We need a pinion that carries 0.10 N m at a servo's stall, turning on a fixed 2 mm pin at up to 1,300 rpm.

Heights are from the lower bush face. A brass wheel drives it: its hub is 9.6 mm across and sits on the pinion from 0.3 to 2.3 mm. The hub's hole will be broached to suit you. From 3.25 to 5.05 mm the pinion drives a hardened wheel with 35 teeth, module 0.4, profile shift -0.45, 9 mm away. The upper bush face is at 5.4 mm; leave about 0.15 mm of end float. The joint to the brass wheel mustn't slip or rock. Greased, and 20,000 a year.

Centres of 9 mm at module 0.4 make 45 teeth in all, so the pinion has 10. A profile shift of +0.45 avoids undercut. The tooth force is 0.10 / 0.002, about 50 N on a 1.8 mm face, and contact pressure reaches roughly 1,450 MPa. That calls for case-hardened 16MnCr5.

The blank is turned in two steps and hobbed from end to end. The lower 2.3 mm is only 4.2 mm across, so it keeps the feet of the teeth. These key the brass hub, pressed on with 0.02 mm of interference against the shoulder where the full 5.12 mm teeth begin. No separate key is needed.

The bore is too small for our shop to grind. It is reamed to 2.02 mm, leaving 0.01 mm for the quench and the pressed wheel to close. The length of 5.25 mm gives the 0.15 mm float.

The model, in build123d:

```python
"""Second pinion. It stands on z = 0, the lower bush face; the constants for levels, such as DECK_Z, count from the servo's underside, which puts that face at SECOND_PINION_Z."""

from functools import cache
from math import acos, atan2, cos, hypot, pi, radians, sin, tan
from typing import NamedTuple
from build123d import *

UPPER_SEAM = 23
REBATE = 1.3


class Gear(NamedTuple):
    teeth: int
    module: float
    shift: float
    tip_d: float
    backlash: float = 0
    pressure_angle: float = 20

    @property
    def root_d(self):
        return self.module * (self.teeth + 2 * self.shift - 2.5)


SECOND_PINION = Gear(10, 0.4, 0.45, 5.12)
FINE_FACE = 1.5
THIRD_FACE = 1.8
OUTPUT_FACE = 4
END_FLOAT, RUNNING_GAP = 0.15, 0.2  # a gear that rises by its float still clears its neighbour by the gap
WHEEL_GAP = END_FLOAT + RUNNING_GAP
SECOND_STUB_D = 4.2
SECOND_STUB_L = 2.3
THIRD_STUB_L = THIRD_FACE + RUNNING_GAP  # from the driven wheel's lower face to the pinion's top end
PIN_D = 2
PIN_PLAY = 0.01
BORE_D = PIN_D + PIN_PLAY
BORE_CLOSURE = 0.01  # the quench and the pressed wheel close the bore, which is too small to grind
HARD_BORE_D = BORE_D + BORE_CLOSURE
FLANGE_T = 0.3
DECK_Z = UPPER_SEAM - REBATE
DECK_T = 1.4
DECK_TOP = DECK_Z + DECK_T
FIRST_Z = DECK_TOP + FLANGE_T
SECOND_Z = FIRST_Z + FINE_FACE + WHEEL_GAP
OUTPUT_Z = SECOND_Z + FINE_FACE + WHEEL_GAP
OUTPUT_TOP = OUTPUT_Z + OUTPUT_FACE
THIRD_Z = OUTPUT_TOP + 0.25  # the driven wheel's lower face
TRAIN_TOP = THIRD_Z + THIRD_STUB_L
HOOD_TOP = 27.8
SECOND_PINION_Z = HOOD_TOP + FLANGE_T
STUB_Z = SECOND_PINION_Z + SECOND_STUB_L


def level(z):
    return Plane.XY.offset(z)


def half_section(*corners):
    """A section to revolve about z, from its corners as (diameter, z)."""
    with BuildSketch(Plane.XZ) as section:
        Polygon(*[(d / 2, z) for d, z in corners], align=None)
    return section.sketch


def toothed(gear, tip_d):
    """The outline that a round-nosed hob leaves, out to tip_d, with a tooth on +x."""
    z, m, alpha = gear.teeth, gear.module, radians(gear.pressure_angle)
    pitch_r, step = m * z / 2, 2 * pi / z
    nose = m * (pi / 4 - 1.25 * tan(alpha)) / tan(pi / 4 - alpha / 2)
    thickness = m * (pi / 2 + 2 * gear.shift * tan(alpha)) - gear.backlash

    def flank(r):
        roll = acos(pitch_r * cos(alpha) / r)
        return r, thickness / (2 * pitch_r) + tan(alpha) - alpha - tan(roll) + roll

    def root(normal):
        u, v = gear.backlash / 2 + nose * cos(normal), gear.root_d / 2 - pitch_r + nose * (1 - sin(normal))
        s = -v / tan(normal)
        return hypot(s, pitch_r + v), step / 2 - atan2(s, pitch_r + v) + (s - u) / pitch_r

    form_r = root(alpha)[0]
    side = [flank(form_r + (tip_d / 2 - form_r) * k / 4) for k in range(5)]
    foot = [side[0], root(radians(45))]
    gap = [*foot, (gear.root_d / 2, step / 2), *[(r, step - a) for r, a in reversed(foot)]]
    with BuildSketch() as outline:
        with BuildLine():
            for turn in (k * step for k in range(z)):
                place = lambda spots: [(r * cos(turn + a), r * sin(turn + a)) for r, a in spots]
                Spline(place([(r, -a) for r, a in side]))
                ThreePointArc(place([(tip_d / 2, k * side[-1][1]) for k in (-1, 0, 1)]))
                Spline(place(reversed(side)))
                Spline(place(gap))
        make_face()
    return outline.sketch


def tooth_gaps(gear, z=0):
    """What the hob takes from a blank."""
    with BuildSketch(level(z)) as gaps:
        Circle(gear.tip_d / 2 + 0.5)
        add(toothed(gear, gear.tip_d + 0.03), mode=Mode.SUBTRACT)
    return gaps.sketch


def blank(bore_d, *steps, lead=0.15):
    """The corners (diameter, z) of a bored blank whose outside is steps of (diameter, length), from z = 0 up."""
    top = sum(length for _, length in steps)
    outside, z = [], 0
    for k, (d, length) in enumerate(steps):
        low = k == 0 or steps[k - 1][0] < d
        high = k == len(steps) - 1 or steps[k + 1][0] < d
        outside += [(d - 2 * lead, z), (d, z + lead)] if low else [(d, z)]
        z += length
        outside += [(d, z - lead), (d - 2 * lead, z)] if high else [(d, z)]
    return [(bore_d, 0), *outside, (bore_d, top)]


SECOND_PINION_BLANK = blank(HARD_BORE_D, (SECOND_STUB_D, SECOND_STUB_L), (SECOND_PINION.tip_d, TRAIN_TOP - STUB_Z))


def hobbed(corners, gear):
    with BuildPart() as pinion:
        revolve(half_section(*corners))
        extrude(tooth_gaps(gear), amount=corners[-1][1], mode=Mode.SUBTRACT)
    return pinion.part


@cache
def make_second_pinion():
    return hobbed(SECOND_PINION_BLANK, SECOND_PINION)


result = make_second_pinion()
```
